Turning half of a friction wrist; it carries a prosthetic hand. Heights from the wrist face, radii from the axis.

- Below: an acetal bush, bore radius 6.03, from 16 to 19; a friction disc, radius 6.1 to 9.2, top at 22, pushed up with 680 N.
- Above: a friction ring, radius 18.4 to 20.4, underside at 25, under a collar lip of radius 18.6. Room inside the collar: radius 20.5.
- A fixed stop reaches in to radius 15.8, top at 22.0. The hub needs a 1.5 mm pin at (-14.4, -8.3) that reaches down to 20.7.
- The palm frame stands on top at 30. It has M3 threads at (-12, 6.5), (-4, 12.5), (4, 12.5), (13, 6) and 1.5 mm pin holes at (-15.2, 3.6), (12.3, 10.4).
- Six wires pass through the middle, and get their upper plug afterwards.
- Loads: 294 N pull; 49 N sideways, 174 mm above the flange.
- 600 a year.

The hub is a spindle, a flange and a neck on one axis, so it is turned from both ends in 6061-T6, then drilled and pocketed.

The spindle has a radius of 5.95 and runs in the bush with 0.08 mm of clearance all round. Its bore is 9.6 mm and flares to 17 mm at the top, but only on the screws' side. On the other side the pocket cuts the flare off at 24.4. With a plain flare, that would leave sharp edges round the bore at a radius of 5.5 and up both ends of the flare, where the wires can chafe as they twist. So the flare has a small ledge at 24.4, from a radius of 5.5 to 6, and the lathe rounds its lip by 0.5 mm all the way round. Both ends of the flare are rounded by 0.5 mm too, after the pocket is milled.

The flange has a radius of 20.3, nearly all the collar allows, because its width resists tipping. The side load makes 49 x 0.174 = 8.5 N m, while the spring holds the flange flat up to about 680 x 0.020 = 13.6 N m.

The friction disc needs an unbroken face. A land of radius 9.4 stands 0.6 mm proud, inside the screws' counterbores. Those are 3.9 mm deep, so the M3 heads lie clear of the fixed stop. On the palm side, where no screw stands, a pocket 5.6 mm deep takes metal out.

The part in build123d (millimetres):

```python
"""Wrist hub."""

import cmath
import math
from collections import namedtuple
from build123d import *

Bore = namedtuple("Bore", "at along d depth kind lead", defaults=[0])
UP = (0, 0, 1)
DOWN = (0, 0, -1)
PITCH = {1.6: 0.35, 2: 0.4, 2.5: 0.45, 3: 0.5, 3.5: 0.794, 5: 0.5, 6: 0.5}  # thread pitch for each diameter; the hub itself has no threads
RUN_OUT = 2  # pitches of drilled hole below a blind thread
COLLAR_TURN = -30
KEY_TURN = 60
STOP_PIN_R = 16.6
HUB_FOOT, HUB_TOP = 22.6, 30  # pressed down, the hub sinks by 0.5 until the spring under the friction disc is flat, and stays clear of the fixed stop
HUB_OUTSIDE = [(5.6, 16), (5.95, 16.4), (5.95, 22), (9.4, 22), (9.4, HUB_FOOT), (20.3, HUB_FOOT), (20.3, 25), (18.3, 25), (18.3, 29.6), (17.9, HUB_TOP)]
HUB_POCKET_FLOOR, WIRE_EDGE = 24.4, 0.5  # the rounding keeps the wires from chafing on the bore's lip and on the ends of the flare
HUB_INSIDE = [(5.2, 16), (4.8, 16.4), (4.8, 23), (5.5, HUB_POCKET_FLOOR, WIRE_EDGE), (6, HUB_POCKET_FLOOR), (8.5, HUB_TOP)]  # the ledge lies level with the pocket's floor, so the lip is turned
HUB_SCREWS, HUB_SCREW_Z = [(-12, 6.5), (-4, 12.5), (4, 12.5), (13, 6)], 26.5
FRAME_PINS = [(-15.2, 3.6), (12.3, 10.4)]
SPRING_PIN_D = 1.5
HUB_POCKET = [(-14.5, 2, 2.2), (-13, -10, 8), (0, -18, 13), (16, -9.5, 11), (16.5, 2, 2.2)]


def turned(point, angle):
    p = complex(*point) * cmath.rect(1, math.radians(angle))
    return p.real, p.imag


def outline(points):
    """A face through corners (u, v), or (u, v, radius) where they are rounded."""
    corners = []
    for before, p, after in zip(points[-1:] + points[:-1], points, points[1:] + points[:1]):
        at = Vector(*p[:2])
        a, b = (Vector(*before[:2]) - at).normalized(), (Vector(*after[:2]) - at).normalized()
        half = math.radians(a.get_angle(b)) / 2
        corners.append([at + a * (p[2] / math.tan(half)), at + (a + b).normalized() * (p[2] / math.sin(half) - p[2]), at + b * (p[2] / math.tan(half))] if len(p) > 2 else [at])
    edges = []
    for corner, following in zip(corners, corners[1:] + corners[:1]):
        edges += [Edge.make_three_point_arc(*corner)] if len(corner) > 1 else []
        edges.append(Edge.make_line(corner[-1], following[0]))
    face = Face(Wire(edges))
    return face if face.normal_at().Z > 0 else -face


def peg(at, along, d, length, draft=0):
    plane = Plane(at, z_dir=along)
    return Solid.make_cone(d / 2, d / 2 + length * math.tan(math.radians(draft)), length, plane) if draft else Solid.make_cylinder(d / 2, length, plane)


def bore(holes):
    """Cuts a table of holes from the piece that is being built."""
    for h in holes:
        add(peg(h.at, h.along, h.d, h.depth), mode=Mode.SUBTRACT)
        if h.kind == "blind":
            add(peg(h.at, h.along, h.d - PITCH[h.d], h.depth + RUN_OUT * PITCH[h.d]), mode=Mode.SUBTRACT)
        if h.lead:
            add(peg(h.at, h.along, h.d + 2 * h.lead, h.lead + 0.2, -45), mode=Mode.SUBTRACT)


def half_section(outside, inside=None):
    return Plane.XZ * outline([*outside, *(inside or [(0, outside[0][1]), (0, outside[-1][1])])[::-1]])


HUB_HOLES = [*(Bore((x, y, HUB_FOOT), UP, 6, HUB_SCREW_Z - HUB_FOOT, "flat") for x, y in HUB_SCREWS), *(Bore((x, y, HUB_FOOT), UP, 3.4, HUB_TOP - HUB_FOOT, "drill") for x, y in HUB_SCREWS)]
STOP_PIN_AT = turned((-STOP_PIN_R, 0), COLLAR_TURN + KEY_TURN)
HUB_PIN_HOLES = [Bore((*STOP_PIN_AT, HUB_TOP), DOWN, 1.55, HUB_TOP - HUB_FOOT, "drill"), *(Bore((*at, HUB_TOP), DOWN, SPRING_PIN_D, HUB_TOP - HUB_FOOT, "drill") for at in FRAME_PINS)]

with BuildPart() as hub:
    revolve(half_section(HUB_OUTSIDE, HUB_INSIDE), Axis.Z)
    extrude(Plane.XY.offset(HUB_POCKET_FLOOR) * outline(HUB_POCKET), amount=HUB_TOP, mode=Mode.SUBTRACT)
    fillet([hub.edges().sort_by_distance((s * 6.9, 2, 27))[0] for s in (1, -1)], WIRE_EDGE)  # the ends of the flare
    bore(HUB_HOLES + HUB_PIN_HOLES)

result = hub.part
```
